- Earthing blade of a 10 kV switch. It swings with its shaft onto a fixed copper tongue and so earths one end of a fuse. Six per kiosk, 720 a year.
- Shaft: steel, 25 mm in diameter. The blade turns with it through 80° and must pass current into it.
- Tongue: 6 mm thick, silvered. The blade swings onto it edge-on. The middle of the contact lies 190 mm from the shaft's axis, and the tongue covers about 165 to 216 mm.
- Fault: 16 kA for 1 s, 41 kA peak.
- Swung back, the blade lies parallel to live bars, or with its tip 10° away from them. Their near faces are 145 mm from the shaft's axis. At least 120 mm of air must remain, for a 75 kV impulse.
- Contact pressure must come from springs and stay even when the tongue stands slightly off.
- Dry indoor air; rarely operated.

The blade must grip a 6 mm tongue from both sides and carry 16 kA for a second. It is a hairpin of 40 x 3 mm copper flat bar, folded so that its legs stand 6 mm apart, then drilled, tapped and silvered.

The two legs give 240 mm², or 67 A/mm² in the fault, and 81 A/mm² across the screw holes. As both carry current the same way, they draw together and press harder on the tongue.

The 40 mm width leaves 145 - 20 = 125 mm of air to the live bars, and 122 mm at the heel's corner when the blade is tipped by 10°. The closed end lies 223 mm from the axis, so the fold stays clear of the tongue.

A shoulder screw with disc springs squeezes the legs. It passes an 8.2 mm hole in one and threads M6 into the other, 154 mm from the axis, where the tongue does not reach.

The 25.25 mm eye leaves about 0.12 mm all round the shaft for silver braze, which makes the joint both strong and conducting.

The model, in OpenSCAD:

```openscad
// Short blade. Silver-brazed onto its earthing shaft.

$fn = 96;

TONGUE_W = 40;
TONGUE_T = 6;
BLADE_T = 3;
PINCH_AT = 36;
PINCH_THREAD = [6, 5];
PINCH_HOLE = 8.2;
STOP_BORE = 25.25;
EARTH_REACH = 190;
EARTH_TIP = 33;
BAR_END = 20;
eps = 0.01;

span = EARTH_REACH;
beyond = EARTH_TIP;
eye = STOP_BORE;

leg = (TONGUE_T + BLADE_T) / 2;
bend = span + beyond - TONGUE_T / 2 - BLADE_T;  // centre of the round end

// A bar from x = start to the bend, with a full round end.
module round_bar(start, r) {
    translate([start, -r]) square([bend - start, 2 * r]);
    translate([bend, 0]) circle(r);
}

// The section of the folded strip.
module strip() {
    difference() {
        round_bar(-BAR_END, TONGUE_T / 2 + BLADE_T);
        round_bar(-BAR_END - 1, TONGUE_T / 2);
    }
}

// A hole through one leg, about the leg's middle.
module drill(diameter, spot) {
    translate(spot) cylinder(d = diameter, h = BLADE_T + 2 * eps, center = true);
}

difference() {
    rotate([90, 0, 0])
        linear_extrude(TONGUE_W, center = true) strip();
    cylinder(d = eye, h = TONGUE_T + 2 * BLADE_T + 2, center = true);
    drill(PINCH_HOLE, [span - PINCH_AT, 0, -leg]);
    drill(PINCH_THREAD[0], [span - PINCH_AT, 0, leg]);
}
```
